This hand lever locks a folding drone arm open. It hooks on a fixed pin, pulls a springy flat link tight and stays past centre by itself.

Take the fixed pin's centre as origin, x outward along the arm, y away from it. That pin is 2.5 mm thick, of 420 stainless steel, and free over 8.6 mm of its length in a fork 9.1 mm high. It is eccentric by 0.4 mm: a key turns it to set the link's pull, and the places here hold for its middle setting. The link is 2 mm thick at mid-height. It passes 1.9 to 6.3 mm outside the pin, then drops to a 2.5 × 8 mm dowel, which stands at (5.9, −1.0) while the link is slack. From saddle to dowel, the lever must measure 0.24 mm more than the 6 mm from the pin to there: shutting it takes up 0.07 mm of play, bends the pins by 0.03 and stretches the link by 0.14. The fork's floor is at y −6 up to x 13.8; beyond that, the shut lever may rest on the arm's 18 mm round sleeve, axis at y −8.15.

The link pulls 400 N when shut and about 680 N over centre, at 2,950 N/mm. A thumb should close it with less than 25 N, and nothing may prise it off the pin. Outdoors, gritty. We build 240 a year.

The load is high for so small a lever, and one face slides on stainless steel. I mill it from 7075-T6, with saddle and dowel hole in one set-up so that their spacing of 6.24 mm holds, and grease the saddle against wear.

It is 8 mm high, to fit the fork. A 2.2 mm slot clears the link and leaves two cheeks of 2.9 mm. At 680 N they bear 680 / (2 × 2.9 × 2.5) = 47 MPa on the dowel.

The saddle is a half-round of 2.53 mm, open toward the pin, so the lever hooks on and off. Horns reach 3 mm to each side of its centre; the one under the pin stops the lever from being prised out over its heel. The heel rests on the sleeve and sets the shut position.

The blade's tip stands about 10 mm off the sleeve, for a fingertip. Closing peaks near 430 N mm, or 14 N at 30 mm, before friction.

The model, in build123d:

```python
"""Latch lever. A toggle: its greased saddle turns on the catch pin. The horn under the pin keeps it from being prised out over its heel.
The origin lies on the arm's axis, at mid-height. The catch pin is the brief's fixed pin, and its centre is at (7.2, 8.15) here."""

import math
from build123d import *

PIN_BOND = 0.03
POST_Y = 7.75
PIN_X = 7.2
CATCH = (PIN_X, POST_Y)
SLEEVE_D = 18
LINK_SLOT = 2.2
LEVER_H, LEVER_PIN_D, LEVER_SLOT_END, LEVER_HORN, LEVER_HEEL = 8, 2.5, 20, 3, (18, 23.5)
TOGGLE, TOGGLE_PAST = 6, 10  # with the link slack, the dowel lies so far from the catch pin, and so many degrees past centre
TOGGLE_BITE = 0.24  # the saddle lies so much further from the dowel: shutting the lever takes up 0.07 of play, bends the pins by 0.03, and stretches the link by 0.14
CATCH_THROW = 0.4
CUT = Mode.SUBTRACT


def polar(radius, angle, about=(0, 0)):
    return about[0] + radius * math.cos(math.radians(angle)), about[1] + radius * math.sin(math.radians(angle))


def outline(corners, grow=0.0):
    """A face through corners (x, y) or (x, y, radius), grown or shrunk all round."""
    with BuildSketch() as face:
        Polygon(*[c[:2] for c in corners], align=None)
        for x, y, *radius in corners:
            if radius:
                fillet(face.vertices().sort_by_distance((x, y, 0))[0], radius[0])
        if grow:
            offset(amount=grow, kind=Kind.ARC if grow > 0 else Kind.INTERSECTION)
    return face.sketch


def oblong(x0, x1, y0, y1, radius=0.0):
    return outline([(x, y, radius)[:3 if radius else 2] for x, y in ((x0, y0), (x1, y0), (x1, y1), (x0, y1))])


def slab(sketch, low, high, plane=Plane.XY, mode=Mode.ADD):
    """Extrudes a sketch between two heights over a plane."""
    extrude(plane.offset(low) * sketch, high - low, dir=plane.z_dir, mode=mode)


def bosses(spots, d, low, high, plane=Plane.XY, mode=Mode.ADD):
    with BuildSketch() as circles:
        with Locations(*spots):
            Circle(d / 2)
    slab(circles.sketch, low, high, plane, mode)


def holes(spots, d, low, high, plane=Plane.XY):
    bosses(spots, d, low, high, plane, CUT)


CATCH_NECK = polar(CATCH_THROW, 90, CATCH)
LEVER_AT = polar(TOGGLE, -TOGGLE_PAST, CATCH_NECK)
SADDLE = polar(TOGGLE + TOGGLE_BITE, 180 - TOGGLE_PAST, LEVER_AT)


def lever_plan():
    """Two horns beside the saddle, a belly round the dowel, a heel that rests on the sleeve, and a finger blade."""
    upper, lower = (polar(LEVER_HORN, way - TOGGLE_PAST, SADDLE) for way in (90, 270))
    belly, heel = polar(TOGGLE + 2, -TOGGLE_PAST, lower), SLEEVE_D / 2
    return outline([(*lower, 0.8), (*belly, 3), (LEVER_HEEL[0], heel, 1.6), (LEVER_HEEL[1], heel, 0.8), (21.3, 12.5, 2.5), (27.5, 18.4, 7), (40.5, 19.4, 1.2), (40.5, 22.4, 1.2),
                    (25.5, 21.6, 9), (15.5, 14.5, 12), (*upper, 0.8)])


with BuildPart() as lever:
    slab(lever_plan(), -LEVER_H / 2, LEVER_H / 2)
    slab(oblong(0, LEVER_SLOT_END, 0, 25), -LINK_SLOT / 2, LINK_SLOT / 2, mode=CUT)
    holes([LEVER_AT, SADDLE], LEVER_PIN_D + PIN_BOND, -LEVER_H, LEVER_H)

result = lever.part
```
